A vise's moving jaw rides on a round slide. This piece stops the slide from rolling.

- Datum: the slide's axis, heights measured from it.
- The body has an upright 20.00 mm reamed hole, from its underside at -46.5 mm up into the slide's 45 mm bore.
- The slide is 44.9 mm in diameter, with a keyway 8.1 mm wide along its underside. The keyway's floor is at -19.5 mm.
- Below the underside there is 20.5 mm of room down to the bench.
- Load: friction at the screw's thrust washer twists the jaw with up to 50 N m.
- The slide runs past it in grease, 127 mm each way.
- It must stay put without attention for the life of the vise.
- 20,000 a year.

Twist of 50 N m at about 21 mm radius puts 2.4 kN on one flank of the keyway. A stud turned from bright C45 bar takes it, with a tongue milled on its end.

The tongue is 8 mm wide, which leaves 0.1 mm of play. It keeps the stud's round ends, so each flank is about 17.5 mm long. With some 2 mm of height in contact, the pressure is about 65 MPa. The tip stops 0.5 mm short of the keyway's floor, and the full shank ends 0.5 mm below the bore, so neither rubs.

The shank is 20.05 mm, a press fit in the hole, with a reduced lead at the top. A 24 mm head, 2 mm thick, stops against the underside and sets the tongue's height without measuring.

The model, in CadQuery:

```python
"""Guide key. A stud that is pressed up into the body to its head; its tongue stands in the keyway.

The stud is drawn with z = 0 at the body's underside, 46.5 mm below the slide's axis; z points up and x runs along the slide.
Only SEAT_Z and KEYWAY_Z are heights from the slide's axis.
"""

import cadquery as cq

SEAT_Z = -41.5
SPIGOT_H = 5
KEY_HOLE = 20
KEY_HEAD_D = 24
KEY_HEAD_T = 2
KEY_D, KEY_W, KEY_TONGUE = KEY_HOLE + 0.05, 8, 3
KEYWAY_Z = -19.5
KEY_L = KEYWAY_Z - 0.5 - SEAT_Z + SPIGOT_H


def turned(*points):
    """Revolves an outline of (radius, z) about z."""
    return cq.Workplane("XZ").polyline(points).close().revolve(360, (0, 0, 0), (0, 1, 0))


r, head, shank = KEY_D / 2, KEY_HEAD_D / 2, KEY_L - KEY_TONGUE
key = turned((0, -KEY_HEAD_T), (head, -KEY_HEAD_T), (head, 0), (r, 0), (r, shank - 1.5), (r - 0.4, shank), (r - 0.4, KEY_L), (0, KEY_L))
flats = (
    cq.Workplane("XY")
    .workplane(offset=shank)
    .rarray(1, KEY_W + r, 1, 2)
    .rect(KEY_D, r)
    .extrude(KEY_TONGUE)
)

result = key.cut(flats)
```
